A roller brush in a wet cleaning head is driven at one end; the other end needs a journal that turns with it and pulls out endways when the brush is changed. The brush's tube has a 25 mm bore, and across its end runs an open slot 6.2 mm wide and 14 mm deep. Outward from the tube's end, a 15 x 35 x 14 mm self-aligning bearing starts at 10 mm; its inner ring is 19.5 mm across. The journal is fitted from outside through a 30 mm hole in the end plate. It carries about 105 N across its axis at 240 rpm, and no drive torque. We need 50 a year.

Every working surface but the pin's hole shares one axis, so the stub is turned from bar. Type 303 stainless cuts freely and stands the water.

A 24.9 mm plug reaches 40 mm into the tube and slides out by hand. A 6 mm hole across it, 8 mm inside the tube's end, takes a pin that lies in the open slot: the stub turns with the brush but isn't locked to it endways. An 18 mm bore lightens the plug and stops short of that hole.

The collar is 29 mm across, so it stops the plug at the tube's end yet passes the 30 mm hole. Behind the bearing the neck is 18.6 mm, which supports the inner ring without touching the seal. The journal is 15.01 mm, a light press fit. Strength isn't in question: 105 N x 7 mm on 331 mm³ is 2 MPa.

The model, in CadQuery:

```python
"""Free stub."""

import cadquery as cq

BEARING = {6000: (10, 26, 8, 15.1), 6001: (12, 28, 8, 17.1), 6002: (15, 32, 9, 20.4), 6005: (25, 47, 12, 32), 2201: (12, 32, 14, 16), 2202: (15, 35, 14, 19.5)}  # bore, outside, width, inner ring
LEAD_IN = 0.5
TIGHT = 0.01  # an inner ring that turns is pressed on its k5 journal; its outer ring slides into an H7 seat
BRUSH_U = 490
CORE_BORE = 25
HEAD_U = 500
PLUG_L, PLUG_HOLLOW, COLLAR_D, BRUSH_PLAY = 40, (18, 22), 29, 0.5  # stub shafts that plug into the brush core
PIN_D = 6
PIN_IN = 8
CHAMFER = 1

JOURNAL_D = BEARING[2202][0] + TIGHT

plug, neck, shoulder = CORE_BORE - 0.1, BEARING[2202][3] - 0.9, HEAD_U - BRUSH_U
hollow, floor = PLUG_HOLLOW[0], PLUG_HOLLOW[1] - PLUG_L

# Half section about z, from (diameter, z) corners
corners = [
    (0, floor + 0.3 * hollow),
    (hollow, floor),
    (hollow, -PLUG_L),
    (plug - 2 * CHAMFER, -PLUG_L),
    (plug, -PLUG_L + CHAMFER),
    (plug, BRUSH_PLAY),
    (COLLAR_D, BRUSH_PLAY),
    (COLLAR_D, 3 - LEAD_IN),
    (COLLAR_D - 2 * LEAD_IN, 3),
    (neck, 3),
    (neck, shoulder),
    (JOURNAL_D, shoulder),
    (JOURNAL_D, 28 - CHAMFER),
    (JOURNAL_D - 2 * CHAMFER, 28),
    (0, 28),
]
stub = (
    cq.Workplane("XZ")
    .polyline([(d / 2, z) for d, z in corners])
    .close()
    .revolve(360, (0, 0), (0, 1))
)

# Cross hole for the pin
pin_hole = cq.Workplane("YZ").center(0, -PIN_IN).circle(PIN_D / 2).extrude(CORE_BORE, both=True)

result = stub.cut(pin_hole)
```
